- Closes the opening under a control-surface servo in the wing or tail of a drone, while the servo's arm works through it.
- Datum: the servo's shaft where it leaves the case; x along the shaft, y aft.
- Opening, at its tightest: x -41.3 to 14.3, y -13.8 to 29.8. The cover lies on a frame 5 below the shaft and should sit about level with a 1 mm skin.
- Pilot holes for 2.2 mm tapping screws: x -37 and 10, y -7 and 23.
- Arm: 5 wide, 2.7 thick, from x 2 to 4.7, hanging 18 down and swinging 25° each way.
- The cover is slipped over the arm after the servo is in, and comes off for service.
- Airflow, rain and sun; no load to speak of.
- 160 a year.

It is a flat lid in weather and sun, so I rout it from 1 mm ASA sheet, which stands both and needs no paint. A 2 mm cutter makes the slot's 1 mm corners and the holes. A laser would melt the edges, and ASA gives off hydrogen cyanide when it burns.

The plate is 55 x 43 mm with 2 mm corners, leaving at least 0.3 mm all round in the opening. Four 2.5 mm holes give the 2.2 mm screws a little room. Their heads stand proud, since 1 mm is too thin to sink them.

The arm's slot is 6.4 x 15 mm. At the lid's lower face, 6 mm below the shaft, the arm swings 6 x tan 25° = 2.8 mm, and its own half width adds another 2.8. That makes 5.6 against 7.5 mm, so nearly 2 mm stays free, as it does on both flanks of the arm. The slot is no larger than that, to keep out rain and grass.

The part in OpenSCAD (millimetres):

```openscad
// Servo cover. x and y run from the servo's shaft; z = 0 is the middle of the plate, 5.5 below the shaft.

$fn = 96;

ARM_X = 2;
ARM_T = 2.66;
COVER = [-41, 14, -13.5, 29.5];  // x from, x to, y from, y to
COVER_T = 1;
COVER_SCREWS = [for (x = [-37, 10], y = [-7, 23]) [x, y]];
CLEAR = 2.5;  // clearance hole of a 2.2 screw

module rectangle_rounded(width, height, r) {
    offset(r = r)
        square([width - 2 * r, height - 2 * r], center = true);
}

module cover() {
    linear_extrude(height = COVER_T, center = true)
        difference() {
            translate([(COVER[0] + COVER[1]) / 2, (COVER[2] + COVER[3]) / 2])
                rectangle_rounded(COVER[1] - COVER[0], COVER[3] - COVER[2], 2);
            translate([ARM_X + ARM_T / 2, 0])
                rectangle_rounded(6.4, 15, 1);
            for (p = COVER_SCREWS)
                translate(p)
                    circle(d = CLEAR);
        }
}

cover();
```
